Pool robot, right rear quarter of the upper body, from y = 50 to the middle of the tail. Datum: floor z = 0, front axle over y = 0, right side at negative x.

- Hull: posts for 3.5 mm screws at (-117, 150) and (-30, 265), tops at z = 134; a 3 mm lip stands inside the lower edge.
- Handle: a 7.6 mm boss comes down at (-108, 67), from z = 212.
- Pump, under 0.5 kg: seats at x = -151, with screws at y, z = (126, 144) and (56, 205.5). Its outlet is a triangle with corners (80, 208), (99, 135) and (171, 210).
- A louvred panel lies flush over the flank, with screws from inside at (79, 175) and (200, 148).
- The lid's opening begins at x = -125, with its sill at z = 222.5.
- No air may stay trapped. Sun, chlorine; 30,000 a year.

Outlet, pump seats and panel all face sideways, so the mould opens sideways too, and six sliding pins form the vertical holes. ASA keeps its colour in the sun, and a 2.2 mm wall is enough for a light pump.

The flank is recessed by 2.05 mm for the panel, and the wall behind steps inward so that it keeps its thickness. Two bosses inside take the pump's screws, along the direction of pull.

Lugs reach in over the hull's posts, with 3.8 mm clearance holes. A third lug has a 7.9 mm hole that locates the handle's boss. All of them taper along the pull.

The top turns in as a rim that ends at the lid's opening. Two 8 x 3 mm slots in it, and a 2 mm hole above the pump, let the air out as the robot sinks.

The model, in CadQuery:

```python
"""Right shell."""

import math
import cadquery as cq

WALL = 2.5  # chassis, housings
SKIN = 2.2  # shells and covers
SEAM = 0.3  # between two shells
DRAFT = 1
UP, DOWN, OUT, IN = (0, 0, 1), (0, 0, -1), (1, 0, 0), (-1, 0, 0)
PILOT = 2.8
CLEAR = 3.8
BOSS = 7.6
SMALL_CLEAR = 3.2
SMALL_BOSS = 6.2
PIN_DRAFT = 0.55
WAIST = [(0, -43), (60, -41), (112, -31), (148, -6), (166, 32), (171, 86), (170, 150), (164, 214), (145, 262), (106, 290), (55, 302), (0, 305)]
SHOULDER = [(0, -54), (62, -51), (113, -38), (146, -11), (160, 30), (163, 86), (161, 150), (154, 213), (137, 255), (102, 281), (54, 292), (0, 295)]
SCOOP = [0, 0, 0, 0, 0, 0, 7, 17, 23, 23, 22, 22]  # depth of the V round the flanks and the tail
WAIST_LEVEL = (137, -0.08)
SCOOP_LEVELS = (147, -0.08), (183, 0), (205, 0.035)
SHOULDER_Z = 220
JOINT_Y, RIM_X, SILL_Z, SHOULDER_R = 50, 125, 222.5, 3
ROOF_X = (0, 60, 100, 125, 145, 175)
ROOF = {-80: (227, 226, 224, 221, 217, 210), -20: (233, 232, 229, 225, 220, 211), 40: (241, 239, 234, 228, 222, 211), 100: (248, 246, 241, 235, 226, 211),
        160: (252, 250, 245, 239, 229, 214), 220: (249, 247, 242, 237, 229, 215), 280: (235, 234, 231, 228, 223, 213), 340: (214, 213, 212, 210, 207, 201)}
AIR_SLOTS, AIR_SLOT = [(142, 28), (143, 77), (139, 193)], (8, 3)  # the first is in the handle
BLEED, BLEED_D = (141, 148), 2  # a small hole in each rim, over the pump
SIDE_POSTS, SIDE_POST_Z = [(117, 150), (30, 265)], 134
DECK_SCREWS = [(103, -6.5, 190), (108, 67, 215)]  # and the height of each seat
PANEL = [(61, 211.5), (80, 136.1), (330, 116.1), (330, 221)]
VENT = [(80, 208), (99, 135), (171, 210)]
PANEL_SCREWS = [(79, 175, 156.5), (200, 148, 149)]  # y, z, and x of the seat
PUMP_FLOOR = 151
PUMP_LUGS = [(126, 144), (56, 205.5)]


def peg(at, d, length, way=UP, draft=DRAFT):
    """A boss, pin or hole of diameter d at its root; it narrows by the draft (or widens, if that is negative)."""
    at, way = cq.Vector(at), cq.Vector(way)
    if not draft:
        return cq.Solid.makeCylinder(d / 2, length, at, way)
    return cq.Solid.makeCone(d / 2, d / 2 - length * math.tan(math.radians(draft)), length, at, way)


def prism(points, radius, x, length, draft):
    """A rounded polygon in (y, z), drawn across the robot from x (inward, if length is negative), narrowing by the draft."""
    sketch = cq.Sketch().polygon([*points, points[0]]).vertices().fillet(radius)
    return cq.Workplane("YZ", origin=(x, 0, 0)).placeSketch(sketch).extrude(length, taper=draft)


def taper(low, high):
    """A straight loft between two polygons in space: ribs, lugs and drafted walls."""
    return cq.Solid.makeLoft([cq.Wire.makePolygon(low, close=True), cq.Wire.makePolygon(high, close=True)], True)


def grown(points, by):
    """A convex polygon, counter-clockwise, with every side moved outward."""
    corners = [cq.Vector(p) for p in points]
    normals = [(b - a).normalized().cross(cq.Vector(UP)) for a, b in zip(corners, corners[1:] + corners[:1])]
    moved = [p + (m + n) * (by / (1 + m.dot(n))) for p, m, n in zip(corners, normals[-1:] + normals, normals)]
    return [(p.x, p.y) for p in moved]


def height(level, y):
    return level[0] + level[1] * y


def inset(plan, by):
    """The plan moved inward, by one size or by one for each point."""
    around = [cq.Vector(-plan[1][0], plan[1][1]), *map(cq.Vector, plan), cq.Vector(-plan[-2][0], plan[-2][1])]
    depths = by if isinstance(by, list) else [by] * len(plan)
    moved = [p - (b - a).normalized().cross(cq.Vector(UP)) * d for a, p, b, d in zip(around, around[1:], around[2:], depths)]
    return [(p.x, p.y) for p in moved]


def between(low, high, share):
    return [(a + (c - a) * share, b + (d - b) * share) for (a, b), (c, d) in zip(low, high)]


CREST = between(WAIST, SHOULDER, 1.42), (SHOULDER_Z + 40, 0)


def roof(drop=0.0):
    """All that lies under the crowned top."""
    sections = []
    for y, heights in ROOF.items():
        half = [(x, y, z - drop) for x, z in zip(ROOF_X, heights)]
        points = [(-px, py, pz) for px, py, pz in half[:0:-1]] + half
        crown = cq.Edge.makeSpline([cq.Vector(p) for p in points], parameters=[p[0] for p in points])
        corners = [points[-1], (ROOF_X[-1], y, 0), (-ROOF_X[-1], y, 0), points[0]]
        sections.append(cq.Wire.assembleEdges([crown, *cq.Wire.makePolygon(corners).Edges()]))
    return cq.Solid.makeLoft(sections)


def flank(by=0.0):
    """The left rear quarter of the body above the waist, with the V round flank and tail; rooms reach below the waist."""
    low, middle, top = SCOOP_LEVELS
    rows = [(WAIST, (WAIST_LEVEL[0] + SEAM - by, WAIST_LEVEL[1])), (between(WAIST, SHOULDER, 0.11), low), (inset(between(WAIST, SHOULDER, 0.6), SCOOP), middle),
            (between(WAIST, SHOULDER, 0.92), top), CREST]
    sections = []
    for plan, level in rows:
        points = [(x, y, height(level, y)) for x, y in inset(plan, by)[4:]]
        points[-1] = (points[-1][0] - by - 1, *points[-1][1:])
        corners = [points[-1], (points[-1][0], 20 - by, height(level, 20 - by)), (points[0][0], 20 - by, height(level, 20 - by)), points[0]]
        tangents = [cq.Vector(12, 52, 52 * level[1]), cq.Vector(-54, 0.8, 0.8 * level[1])]
        curve = cq.Edge.makeSpline([cq.Vector(p) for p in points], tangents=tangents, parameters=list(range(len(points))), scale=False)
        sections.append(cq.Wire.assembleEdges([curve, *cq.Wire.makePolygon(corners).Edges()]))
    return cq.Solid.makeLoft(sections, True)


def crowned(by=0.0):
    """The flank's body under the roof, with its shoulder rounded."""
    body = cq.Workplane(obj=flank(by)).intersect(roof(by))
    if not by:
        body = body.faces(">Z").edges().filter(lambda edge: edge.Length() > 300).fillet(SHOULDER_R)
    return body


def panel_prism(by=0.0):
    """The panel's outline, drawn across the robot; it opens outward by the draft."""
    return prism(grown(PANEL, by), 12 + by, 178, -180, 0.55)


def vent_prism(by=0.0):
    return prism(grown(VENT, by), 3 + by, PUMP_FLOOR, 180 - PUMP_FLOOR, -DRAFT)


def shelf(xs, ys, z, seat=0.0, flare=0.0):
    """A lug that reaches inward from a side shell, with draft along x; it has its sizes at its seat, and its rear edge flares toward the root."""
    sections = []
    for x in xs:
        more = (x - xs[0] - seat) * 0.0095
        front, rear = ys[0] - more, ys[1] + more + (x - xs[0]) * flare
        sections.append([(x, front, z - more), (x, rear, z - more), (x, rear, z + SKIN + more), (x, front, z + SKIN + more)])
    return taper(*sections)


def make_left_shell():
    (lug_x, lug_y), (tail_x, tail_y), (deck_x, deck_y, deck_z) = *SIDE_POSTS, DECK_SCREWS[1]

    room = (
        crowned(SKIN)
        .cut(panel_prism(2.2).cut(cq.Workplane(obj=flank(2 * SKIN))))
        .cut(shelf((lug_x - 6, 175), (lug_y - 7, lug_y + 7), SIDE_POST_Z, seat=9))
        .cut(shelf((tail_x - 6, 150), (tail_y - 7, 310), SIDE_POST_Z, seat=9))
        .cut(shelf((deck_x - 7, 170), (deck_y - 6.4, deck_y + 6.4), deck_z - 5.8, flare=0.1))
        .cut(vent_prism(2.4))
    )
    for y, z in PUMP_LUGS:
        room = room.cut(peg((PUMP_FLOOR, y, z), BOSS, 20, OUT, -DRAFT))
    for y, z, x in PANEL_SCREWS:
        room = room.cut(peg((x - WALL, y, z), SMALL_BOSS + 4.4, 16, OUT, -DRAFT))

    side = (
        cq.Workplane("YZ", origin=(SEAM / 2, 0, 0))
        .polyline([(JOINT_Y + 0.2, 100), (320, 100), (320, 260), (JOINT_Y - 0.2, 260)])
        .close()
        .extrude(180 - SEAM / 2)
    )
    sill = cq.Workplane("XY").box(RIM_X + 10, 330, 270 - SILL_Z, centered=False).translate((-10, 0, SILL_Z))
    shell = (
        crowned()
        .intersect(side)
        .cut(panel_prism().cut(cq.Workplane(obj=flank(SKIN - 0.15))))
        .cut(sill)
        .cut(room)
        .cut(vent_prism(0.2))
    )
    for (y, z), depth in zip(PUMP_LUGS, (13.5, 9.8)):
        shell = shell.cut(peg((PUMP_FLOOR, y, z), PILOT + 0.1, depth, OUT, PIN_DRAFT))
    for y, z, x in PANEL_SCREWS:
        shell = shell.cut(peg((x, y, z), SMALL_BOSS + 0.4, 16, OUT, -DRAFT))
        shell = shell.cut(peg((x, y, z), SMALL_CLEAR, WALL, IN, 0))
    for x, y in SIDE_POSTS:
        shell = shell.cut(peg((x, y, SIDE_POST_Z - 2), CLEAR, 7, UP, 0))
    shell = shell.cut(peg((deck_x, deck_y, deck_z), BOSS + 0.3, 7, DOWN, 0))

    air = (
        cq.Workplane("XY", origin=(0, 0, 218))
        .pushPoints(AIR_SLOTS[1:])
        .slot2D(*AIR_SLOT, 90)
        .pushPoints([BLEED])
        .circle(BLEED_D / 2)
        .extrude(20)
    )
    return shell.cut(air)


result = make_left_shell().mirror("YZ")
```
